This end piece closes a motor tube of 66 mm outside and 62.1 inside, and carries the rotor's rear bearing and the angle sensor. With the tube's end as zero and distances counted rearward, the bearing (15 × 32 × 9 mm) ends at 0 and must float under a 1.5 mm wave spring of 90 N, the windings end at −13, and the sensor's stator, 36.8 × 16 mm, starts at 8. A rear housing with a 58 mm bore butts at 6 and takes two M4 screws at 13, 31 degrees to each side of the top; four M3 through-bolts on a 29 mm radius draw the motor together, a 3 × 6 mm dowel pin in the end piece, at −2.5 and at the top, stands in a slot in the tube's end and keeps the two from turning, three 3.4 mm phase wires and a thermistor lead pass, and a board, a plug and an earth lug need fixing. The shop needs 300 a year.

The loads are small, so 6061-T6 serves, turned with its three diameters in steps. A 62.02 mm spigot enters the tube, a 66 mm collar, 6 mm wide, butts on it, and a 57.92 mm spigot, 20 mm long, carries the rear housing.

The bearing seat is 32.02 mm, so the outer ring can slide under the spring as the shaft grows warm. The sensor's seat is 36.86 mm, which leaves room for glue. The front face stops at −9 and keeps 4 mm of air to the windings.

Four 5 mm holes pass the wires, chamfered at both ends to spare the insulation. The bolt heads are sunk into the collar, below the face on which the housing butts. Threads in the rear face take three M3 standoffs for the board, the plug's screw and an M4 earth screw.

CAD program (FreeCAD, mm):

```python
"""Rear shield, with z toward the rear and y up.

Its origin is on the front face, 9 mm ahead of the tube's end. The X values are stations along the whole machine, in which the tube ends at 557.
"""

import math
import FreeCAD as App
import Part
from FreeCAD import Vector

MOTOR_X = 326
MOTOR_END = 557
REAR_X = 563
PILOT_PLAY = 0.08  # the motor's pilots, off the spigot
TIGHT = 0.01  # seats of ball bearings, and m6 dowels in H7 holes
PRESS = 0.03  # holes that hold a pin by their grip
LEAD = 0.5  # lead-in chamfers
PITCH = {3: 0.5, 4: 0.7, 5: 0.8, 6: 1, 8: 1.25, 10: 1.5}
TAP_DRILL = {3: 2.5, 4: 3.3, 5: 4.2, 6: 5, 8: 6.8, 10: 8.5}
CLEAR = {3: 3.4, 4: 4.5, 5: 5.5, 6: 6.6, 8: 9}
COUNTERBORE = {3: 6, 4: 7.6, 6: 11, 8: 14}


def gripping(d):
    """The hole that holds an m6 dowel by a press fit."""
    return round(d + TIGHT - PRESS, 2)


def polar(radius, *angles):
    return [(radius * math.cos(math.radians(a)), radius * math.sin(math.radians(a))) for a in angles]


def counted_from(station, corners):
    """A profile given in stations, moved to the piece's own origin."""
    return [(d, x - station, *edge) for d, x, *edge in corners]


MOTOR_D = 66
GLUE_GAP = 0.06
TUBE_PILOT_D = 62.1
MOTOR_BOLT_R = 29
MOTOR_BOLT_ANGLES = (45, 135, 225, 315)
MOTOR_BOLT_X = 559.5
MOTOR_BOLTS = polar(MOTOR_BOLT_R, *MOTOR_BOLT_ANGLES)
BOLT_SLOT_W = 3.6
KEY_PIN_D = 3
KEY_PIN_L = 6
KEY_PIN_XS = MOTOR_X + 2.5, MOTOR_END - 2.5
REAR_BEARING = (15, 32, 9)
REAR_BEARING_X = 548
REAR_SEAT = REAR_BEARING[1] + 2 * TIGHT
SHIELD_X, SHIELD_END, SHIELD_D, WAVE_L = 548, 583, 58, 1.5
RESOLVER_X = 565
RESOLVER_D = 36.8
POLE_Y = -22.5
POLE_PITCH = 6.8
CONNECTOR_SCREW = [(14.6, -18.5)]
POLES = [(k * POLE_PITCH, POLE_Y) for k in (-1, 0, 1)]
WIRE_HOLES, WIRE_HOLE_D = POLES + polar(23, -30), 5  # three phases and the thermistor
EARTH_SITE, EARTH_TAP = polar(23.5, -152), 9
STANDOFFS = polar(23, 0, 90, 180)
STANDOFF_TAP = 7.5
REAR_SCREW_X = 570
REAR_SCREW_ANGLES = (-31, 31)
REAR_SCREW_TAP = 7.2
WAVE_X = REAR_BEARING_X + REAR_BEARING[2]
REAR_SHIELD = counted_from(SHIELD_X, [
    (REAR_SEAT, SHIELD_X, LEAD), (TUBE_PILOT_D - PILOT_PLAY, SHIELD_X, 0.8), (TUBE_PILOT_D - PILOT_PLAY, MOTOR_END),
    (MOTOR_D, MOTOR_END, 0.3), (MOTOR_D, REAR_X, 0.3), (SHIELD_D - PILOT_PLAY, REAR_X), (SHIELD_D - PILOT_PLAY, SHIELD_END, 0.8), (RESOLVER_D + GLUE_GAP, SHIELD_END, LEAD),
    (RESOLVER_D + GLUE_GAP, RESOLVER_X), (24, RESOLVER_X), (24, WAVE_X + WAVE_L), (REAR_SEAT, WAVE_X + WAVE_L)])
AXIS = Vector(0, 0, 1)
DOWN = Vector(0, 0, -1)


def half_section(profile):
    """The half section of a turned piece, in the XZ plane."""
    corners = [Vector(d / 2, 0, z) for d, z, *_ in profile]
    points = []
    for i, (_, _, *edge) in enumerate(profile):
        corner = corners[i]
        if edge:
            for neighbour in (corners[i - 1], corners[(i + 1) % len(corners)]):
                toward = neighbour - corner
                points.append(corner + toward * (edge[0] / toward.Length))
        else:
            points.append(corner)
    return Part.Face(Part.makePolygon(points + [points[0]]))


def bore(d, depth, start, direction=DOWN):
    return Part.makeCylinder(d / 2, depth, start, direction)


def lead_in(d, lead, start, direction=DOWN):
    return Part.makeCone(d / 2 + lead, d / 2, lead, start, direction)


def drilled(d, depth, start, direction=DOWN):
    """A blind hole that ends in the point of a twist drill."""
    point = Part.makeCone(d / 2, 0, 0.3 * d, start + direction * depth, direction)
    return [bore(d, depth, start, direction), point]


def tapped(size, depth, start, direction=DOWN):
    return [bore(size, depth, start, direction),
            bore(TAP_DRILL[size], depth + 2 * PITCH[size], start, direction)]


def bolt_slots(width, height):
    """The ways of the motor bolts, open toward the tube."""
    r, inner, outer = width / 2, MOTOR_BOLT_R, MOTOR_BOLT_R + 6
    arc = Part.Arc(Vector(inner, r, 0), Vector(inner - r, 0, 0), Vector(inner, -r, 0)).toShape()
    sides = Part.makePolygon([Vector(inner, -r, 0), Vector(outer, -r, 0), Vector(outer, r, 0), Vector(inner, r, 0)])
    slot = Part.Face(Part.Wire([arc] + sides.Edges)).extrude(Vector(0, 0, height))
    return [slot.rotated(Vector(0, 0, 0), AXIS, angle) for angle in MOTOR_BOLT_ANGLES]


length = SHIELD_END - SHIELD_X
shield = half_section(REAR_SHIELD).revolve(Vector(0, 0, 0), AXIS, 360)

holes = []
for x, y in WIRE_HOLES:
    holes.append(bore(WIRE_HOLE_D, length, Vector(x, y, length)))
    holes.append(lead_in(WIRE_HOLE_D, LEAD, Vector(x, y, 0), AXIS))
    holes.append(lead_in(WIRE_HOLE_D, LEAD, Vector(x, y, length)))
holes += bolt_slots(BOLT_SLOT_W, MOTOR_END - SHIELD_X)
for x, y in MOTOR_BOLTS:
    holes.append(bore(COUNTERBORE[3], SHIELD_END - MOTOR_BOLT_X, Vector(x, y, length)))
    holes.append(bore(CLEAR[3], length, Vector(x, y, length)))
holes += drilled(gripping(KEY_PIN_D), KEY_PIN_L - 1,
                 Vector(0, TUBE_PILOT_D / 2, KEY_PIN_XS[1] - SHIELD_X), Vector(0, -1, 0))
for x, y in STANDOFFS + CONNECTOR_SCREW:
    holes += tapped(3, STANDOFF_TAP, Vector(x, y, length))
for x, y in EARTH_SITE:
    holes += tapped(4, EARTH_TAP, Vector(x, y, length))
for x, y in polar(1, *[90 + angle for angle in REAR_SCREW_ANGLES]):
    start = Vector(x * SHIELD_D / 2, y * SHIELD_D / 2, REAR_SCREW_X - SHIELD_X)
    holes += tapped(4, REAR_SCREW_TAP, start, Vector(-x, -y, 0))

for hole in holes:
    shield = shield.cut(hole)

result = shield.removeSplitter()
Part.show(result)
```
